We need the body at the end of a robot's wrist: it carries the tool and houses a circuit board. Depths run from the last joint's seam toward the tool.

- Joint: pilot 84 mm across from 2 to 14 mm, twelve radial M4 threads at 8 mm, 3 mm dowel on a 75 mm circle. A rubber band 12 mm wide covers the screws, in a rebate 1.5 mm deep.
- Board: 60 mm across, three screws on a 50 mm circle, underside at 41 mm. It gives off 4 W through pads squeezed to 5 mm.
- Two sockets, M10 × 0.75, at 30 mm depth, 45° apart.
- Camera housing: flat seat 42 mm from the axis, 16 to 44 mm deep; two M4, 34 mm apart, at 22 mm; a 12 mm lead way at 35.5 mm.
- Light ring: between 46 and 54 mm, round an 84 mm core; its lead comes from the board.
- Tool flange: centres on that core down to 56 mm, eight M4 on a 75 mm circle.

Outside diameter 96 mm. Peak moment 204 N m, IP54, 500 a year.

Nearly everything here is round about one axis, so I turn the body from 6061 bar, then mill the camera's flat and drill. The alloy also spreads the board's heat. Tumbling breaks the edges and anodising protects them.

Below the joint's pilot, a bore of 66 mm leaves a 15 mm wall for the two socket threads. The round outside falls away 0.4 mm at the edges of the sockets' 13 mm hexagons, so on the bare round they wouldn't seal and the part would miss IP54 there. Each thread therefore has a flat spot face 16 mm across and 0.7 mm deep, which takes the whole hexagon and leaves 14.3 mm of wall for the thread. The closed floor lies at 46 mm, which gives the pads their 5 mm under the board. It is 10 mm thick and takes the three board screws.

The floor is itself the 84 mm core. The light ring goes round it, and the tool flange centres on it and bears on its end. The tool's load therefore passes metal to metal and not through the light ring. At 204 N m each of the eight M4 is pulled with 4 × 204 / (8 × 0.075) = 1.4 kN.

Two crossing holes bring the light's lead up to the board. A shallow groove runs round the outside at 40 mm, 2 mm clear of the sockets' spot faces.

The part in build123d (millimetres):

```python
"""End module. z = 0 is the joint's side of the seam and the tool lies toward -z, so a depth of 46 is z = -46."""

from build123d import *

class Sizes(dict):
    """A set of named sizes."""

    def __getattr__(self, name):
        return self[name]


WIDE_FIT = 0.08  # off a wide pilot's diameter
SEAM = 2  # between two links; a foam seal, squeezed by a third, presses the slide ring on the turning housing
PITCH = {2: 0.4, 2.5: 0.45, 3: 0.5, 4: 0.7, 5: 0.8, 6: 1, 8: 1.25}
FINE_PITCH = 0.75
CLEARANCE = {2: 2.4, 3: 3.4, 4: 4.5, 5: 5.5, 6: 6.6, 8: 9, 12: 13.5}
SUNK_HEAD = 2.24  # ISO 10642, in diameters
SUNK_BY = 0.06  # head under the surface, in diameters
LEDGE_THICK = 11


def socket_sizes(**sizes):
    return Sizes(**{"end_wall": LEDGE_THICK, **sizes})


WRIST_SOCKET = socket_sizes(name="Wrist", d=96, pilot=84, depth=12, ledge=9, gap=SEAM, band=12, rubber=1.5, screws=(4, 12, 12), dowel=(3, 8))
END = Sizes(floor=-46, light=8, spigot=84, spigot_end=-56, circle=75, flat=42, groove=(-40, 1.6, 0.8), board_at=-41, board=60, board_circle=50,
            ports=(5, -40), ports_at=-30, port=10, port_face=(16, 0.7), strip_side=135, strip_way=6, strip_rise=29)
POD = Sizes(wide=58, front=116, back=49, top=-16, step=-44, bottom=-84, corner=16, wall=4, roof=12, window=2, play=0.2, screws=17, grip=42, lead_at=-35.5, grommet=12, sleeve=9.5)
POD.lens = (POD.front + POD.back) / 2


def broken(points):
    """An outline's corners; a third number chamfers that corner."""
    corners = []
    for before, point, after in zip([points[-1], *points], points, [*points[1:], points[0]]):
        here = Vector(*point[:2])
        ends = [here + (Vector(*other[:2]) - here).normalized() * point[2] for other in (before, after)] if len(point) > 2 else [here]
        corners += [(end.X, end.Y) for end in ends]
    return corners


def section(points, *curves):
    """Half a section in (radius, z), to revolve about Z. Each curve is a run of the points that is joined smoothly."""
    corners, starts = broken(list(points)), {tuple(curve[0]): curve for curve in curves}
    with BuildSketch(Plane.XZ) as sketch:
        with BuildLine():
            k = 0
            while k < len(corners):
                curve = starts.get(corners[k])
                if curve:
                    Spline(*curve)
                else:
                    Line(corners[k], corners[(k + 1) % len(corners)])
                k += len(curve) - 1 if curve else 1
        make_face()
    return sketch.sketch


def turned(points, *curves):
    with BuildPart() as part:
        revolve(section(points, *curves), Axis.Z)
    return part.part


def on_circle(count, d, z, start=0, under=False):
    """Places on a bolt circle; each one's z points out of the work."""
    return [Rot(Z=start + 360 * k / count) * Pos(d / 2, 0, z) * Rot(X=180 * under) for k in range(count)]


def on_rim(count, d, z, start=0):
    return [place * Rot(Y=90) for place in on_circle(count, d, z, start)]


def lifted(places, by):
    return [place * Pos(Z=by) for place in places]


def drilled(places, d, depth, **more):
    """A set of like holes; depth is that of the full diameter. counterbore: (diameter, depth)."""
    return Sizes(**{**dict(places=places, d=d, depth=depth, tap=0, thread=0, pitch=0, sink=0, counterbore=None, reamed=False), **more})


def tapped(places, size, thread, pitch=None):
    pitch = pitch or PITCH[size]
    return drilled(places, size - pitch, thread + 2 * pitch, tap=size, thread=thread, pitch=pitch)


def sunk(places, size, depth, rise=0):
    """rise: how far above the place the countersink begins, on a face that slopes."""
    return drilled(lifted(places, rise), CLEARANCE[size], depth + rise, sink=round((SUNK_HEAD + 2 * SUNK_BY) * size + 2 * rise, 2))


def drill(sets):
    """Cuts sets of holes into the part that is being built."""
    for holes in sets:
        r = holes.d / 2
        if holes.tap:
            mouth = [(holes.tap / 2, 0), (holes.tap / 2, -holes.thread), (r, -holes.thread)]
        elif holes.sink:
            mouth = [(holes.sink / 2 + 0.1, 0.1), (r, r - holes.sink / 2)]
        elif holes.counterbore:
            mouth = [(holes.counterbore[0] / 2, 0), (holes.counterbore[0] / 2, -holes.counterbore[1]), (r, -holes.counterbore[1])]
        else:
            mouth = [(r, 0)]
        cutter = turned([(0, mouth[0][1]), *mouth, (r, -holes.depth), (0, -holes.depth - 0.6 * r)])
        with Locations(*holes.places):
            add(cutter, mode=Mode.SUBTRACT)


def socket_cuts(s):
    """The bore for the pilot and the rebate for the band; the mouth looks up, a gap below z = 0."""
    r, mouth, ledge, rebate = s.pilot / 2, -s.gap, -s.gap - s.depth, s.d / 2 - s.rubber
    bore = turned([(0, mouth + 1), (r + 1.5, mouth + 1), (r, mouth - 0.5), (r, ledge), (0, ledge)])
    return [bore, turned([(rebate, mouth + 1), (rebate + 6, mouth + 1), (rebate + 6, mouth - s.band), (rebate, mouth - s.band)])] if s.band else [bore]


def socket_screws(s, d=None):
    count, first = s.screws[2], on_rim(1, d or s.d - 2 * s.rubber, -s.gap - s.band / 2)[0]
    return [Rot(Z=360 * (k + 0.5) / count) * first for k in range(count)]


def socket_dowel(s, under=False):
    return on_circle(1, s.pilot - s.ledge, -s.gap - s.depth, 90, under)


def socket_holes(s):
    holes = [sunk(socket_screws(s), s.screws[0], (s.d - s.pilot) / 2)]
    return holes + ([drilled(socket_dowel(s), s.dowel[0] - 0.02, s.dowel[1] / 2 + 1, reamed=True)] if s.dowel else [])


def pod_screws(y):
    return [Pos(side * POD.screws, y, POD.top - POD.roof / 2) * Rot(X=-90) for side in (1, -1)]


def tool_ports():
    """Each place lies on the flat spot face on which the socket's hexagon seals."""
    return [Rot(Z=angle) * Pos(WRIST_SOCKET.d / 2 - END.port_face[1], 0, END.ports_at) * Rot(Y=90) for angle in END.ports]


def end_module_holes():
    """Each lead's way passes its plug."""
    return [*socket_holes(WRIST_SOCKET), tapped(on_circle(8, END.circle, END.spigot_end, 22.5, under=True), 4, 8),
            tapped(on_circle(3, END.board_circle, END.floor, 60), 3, 7), tapped(pod_screws(END.flat), 4, 9.5),
            drilled([Pos(0, END.flat, POD.lead_at) * Rot(X=-90)], POD.grommet, 11),
            drilled(lifted(tool_ports(), 1), END.port - FINE_PITCH, 2, counterbore=(END.port_face[0], 1)), tapped(tool_ports(), END.port, 17, FINE_PITCH),
            drilled(on_circle(1, 2 * END.strip_rise, END.floor, END.strip_side), END.strip_way + 1, END.strip_way - 1),
            drilled(on_rim(1, END.spigot, END.floor - END.light / 2, END.strip_side), END.strip_way, END.spigot / 2 - END.strip_rise)]


s, (top, wide, deep) = WRIST_SOCKET, END.groove
r, way, neck = s.d / 2, s.pilot / 2 - s.ledge, (END.spigot - WIDE_FIT) / 2
with BuildPart() as module:
    revolve(section([(way, -SEAM), (r, -SEAM), (r, top), (r - deep, top), (r - deep, top - wide), (r, top - wide), (r, END.floor, 0.5), (neck, END.floor),
                     (neck, END.spigot_end, 0.5), (0, END.spigot_end), (0, END.floor), (way, END.floor)]), Axis.Z)
    for cut in socket_cuts(s):
        add(cut, mode=Mode.SUBTRACT)
    with Locations((0, END.flat, POD.step)):
        Box(s.d, 10, POD.top - POD.step, align=(Align.CENTER, Align.MIN, Align.MIN), mode=Mode.SUBTRACT)
    drill(end_module_holes())

result = module.part
```
